- Reinforces the free lower edge of a cloth valance at the front of a sun roof, so that it hangs straight and doesn't tear.
- Valance: coated polyester cloth, 0.8 mm thick and 1,500 mm wide. Measured from the roof's top, its edge hangs 230 mm down at both ends and 310 mm down over the middle 600 mm, with straight slopes between.
- It is sewn on flat.
- Flaps in winds up to 12 m/s, in sun and rain.
- 20 a year.

The valance's edge changes direction by about 10 degrees at two places. A straight tape would have to be pleated there, so I cut the hem to the edge's own outline: two slopes, each 450 mm across, and a level middle of 600 mm.

It is the same coated polyester as the valance. Both then age and stretch alike, and the edge becomes 1.6 mm thick, heavy enough to hang better and firm enough to hold its seams.

The band is 45 mm high all along, which leaves room for a row of stitches near each edge.

A knife plotter cuts it flat from the roll. That needs no die, which 20 pieces a year would not repay, and the coating binds the threads, so that the cut edge hardly frays. I don't have it cut by laser: cloth of this kind is mostly coated with PVC, which gives off hydrogen chloride in the beam, and that is toxic and corrodes the machine.

CAD program (CadQuery, mm):

```python
"""Valance hem."""

import cadquery as cq

TRACK = 1500
SIDE_X = TRACK / 2
TARP = 0.8
VALANCE = (230, 310, 300)
HEM = 45
VALANCE_RIM = [(0, VALANCE[0]), (SIDE_X - VALANCE[2], VALANCE[1]), (SIDE_X + VALANCE[2], VALANCE[1]), (TRACK, VALANCE[0])]


def make_valance_hem():
    """A band of the same cloth along the valance's lower edge."""
    lower = [(x, -drop) for x, drop in VALANCE_RIM]
    upper = [(x, HEM - drop) for x, drop in VALANCE_RIM[::-1]]
    return cq.Workplane("XY").polyline(lower + upper).close().extrude(TARP)


result = make_valance_hem()
```
